- Floor of a drone's hub, under the arm roots and the power board. Datum: hub axis; x left, y aft, angles from +x.
- Arms at −90, −18, 54, 126 and 198°. Each lies in two clamps, 7 × 38 mm, 35 and 49 mm out, with M3 bolts 15.7 mm to each side.
- M3 screws for cover posts: (±39.5, −58.5), (±43.5, 18.5), (±4, 64.5).
- Power board 4 mm above; M3 at radius 23.5, at −54, 18, 162 and 234°. Coils 5.1 mm high hang from its middle 16 × 18 mm; a 15.8 × 8.2 mm plug hangs at (0, 20).
- Leads descend at radius 39, same angles, and at (0, 54).
- Covers' inner faces: x ±47, y −62 and 68, and 64 mm out at 54 and 126°. Pockets at −18 and 198° reach 53.3 mm, 39.6 wide.
- Full thrust presses 215 N on an inner clamp; landings push 450 N up under six bolts.
- 150 a year.

The plate is mostly a hole pattern with a load at each arm, so a flat sheet is enough. I rout it from 2 mm phenolic laminate, which insulates under a board full of battery current. The clamp's foot spreads 215 N to about 1 MPa, and landing loads pass straight through the sheet into the clamps.

The outline follows the covers with 0.3 mm to spare. That would leave the outer clamps of the two side arms hanging over the edge, so a lobe 39 mm wide reaches out to 53 mm under each. Where each lobe's edges meet the plate's side, the inner radius is 1 mm, routed with a 2 mm cutter. At the rear edge a 2 mm radius would run 0.1 mm into the corner of the cover's pocket; 1 mm clears it by just over 0.1 mm.

The board stands only 4 mm up and its coils are 5.1 mm high, so they need a window: 20 × 22 mm leaves 2 mm round them and lets cooling air in. The battery plug gets its own opening, 1 mm larger all round. Four 8.5 mm holes and an 18 × 8 mm slot at the tail pass the leads. All screw holes are 3.3 mm.

The model, in CadQuery:

```python
"""Bottom plate."""

import math
import cadquery as cq

CLEAR = {2: 2.3, 2.5: 2.8, 3: 3.3, 4: 4.4, 5: 5.3}  # clearance holes
XT60 = (15.8, 8.2)
AZIMUTHS = [-90 + 72 * k for k in range(5)]
CLAMP_RS = (35, 49)
CLAMP_BOLT = 15.7
PLATE_T = 2
BODY_W, BODY_FRONT, BODY_REAR, BODY_CORNER = 98, -64, 70, 66
BODY_RADII = (6, 14, 26)  # front, side and rear corners
WALL = 2
SEAM = 0.3
LOBE_R, LOBE_W = 53, 39  # the plate reaches out under the side arms' outer clamps
SKIRT_FROM = -38
SKIRT_TO = 9
POST = 7
FRONT_POST, SIDE_POST, REAR_POST = (39.5, BODY_FRONT + WALL + POST / 2), (BODY_W / 2 - WALL - POST / 2, 18.5), (4, BODY_REAR - WALL - POST / 2)
POWER_HOLE_R = 23.5
PLUG_Y = 20
COIL_WINDOW = (20, 22)  # in the bottom plate: the power board's two coils, 5.1 high, hang into it, and cooling air passes
POWER_HOLES = [a + 36 for a in AZIMUTHS if a + 36 != 90]
WAY_R = 39
WAY_D = 8.5
TAIL_SLOT_Y = 54


def polar(r, angle, across=0):
    a = math.radians(angle)
    return r * math.cos(a) - across * math.sin(a), r * math.sin(a) + across * math.cos(a)


def mirrored(*places):
    return [(s * x, y) for x, y in places for s in (1, -1)]


def symmetric(half):
    return [*half, *[(-x, y) for x, y in reversed(half)]]


SIDE_ARMS, REAR_ARMS = (AZIMUTHS[1], AZIMUTHS[4]), (AZIMUTHS[2], AZIMUTHS[3])
CLAMP_BOLTS = [polar(r, a, s * CLAMP_BOLT) for a in AZIMUTHS for r in CLAMP_RS for s in (1, -1)]
POSTS, BLOCKS = mirrored(FRONT_POST), mirrored(SIDE_POST, REAR_POST)
POWER_PLACES = [polar(POWER_HOLE_R, a) for a in POWER_HOLES]


def body_plate(inset):
    w, front, corner, rear = BODY_W / 2 - inset, BODY_FRONT + inset, BODY_CORNER - inset, BODY_REAR - inset
    c, s = polar(1, REAR_ARMS[0])
    half = [(w, front), (w, (corner - w * c) / s), ((corner - rear * s) / c, rear)]
    body = cq.Workplane("XY").polyline(symmetric(half)).close().extrude(PLATE_T)
    for (x, y), r in zip(half, BODY_RADII):
        body = (
            body.edges("|Z")
            .filter(lambda e: math.dist((abs(e.Center().x), e.Center().y), (x, y)) < 0.01)
            .fillet(max(r - inset, 0.45 * r))
        )
    return body


def rounded_block(length, width, radius):
    return cq.Workplane("XY").box(length, width, PLATE_T, centered=(True, True, False)).edges("|Z").fillet(radius)


plate = body_plate(WALL + SEAM)
for a in SIDE_ARMS:
    lobe = rounded_block(LOBE_R, LOBE_W, 2).translate((LOBE_R / 2, 0, 0))
    plate = plate.union(lobe.rotate((0, 0, 0), (0, 0, 1), a))
plate = (
    plate.edges("|Z")
    .filter(lambda e: abs(abs(e.Center().x) - (BODY_W / 2 - WALL - SEAM)) < 0.01 and SKIRT_FROM < e.Center().y < SKIRT_TO)
    .fillet(1)  # 2 would meet the corner of the cover's pocket
)

holes = (
    cq.Workplane("XY")
    .pushPoints([*CLAMP_BOLTS, *POSTS, *BLOCKS, *POWER_PLACES])
    .circle(CLEAR[3] / 2)
    .extrude(PLATE_T)
)
ways = cq.Workplane("XY").pushPoints([polar(WAY_R, a) for a in POWER_HOLES]).circle(WAY_D / 2).extrude(PLATE_T)
plug = rounded_block(XT60[0] + 2, XT60[1] + 2, 2).translate((0, PLUG_Y, 0))
coil_window = rounded_block(*COIL_WINDOW, 3)
tail_slot = cq.Workplane("XY").center(0, TAIL_SLOT_Y).slot2D(18, 8).extrude(PLATE_T)

result = plate.cut(holes).cut(ways).cut(plug).cut(coil_window).cut(tail_slot)
```
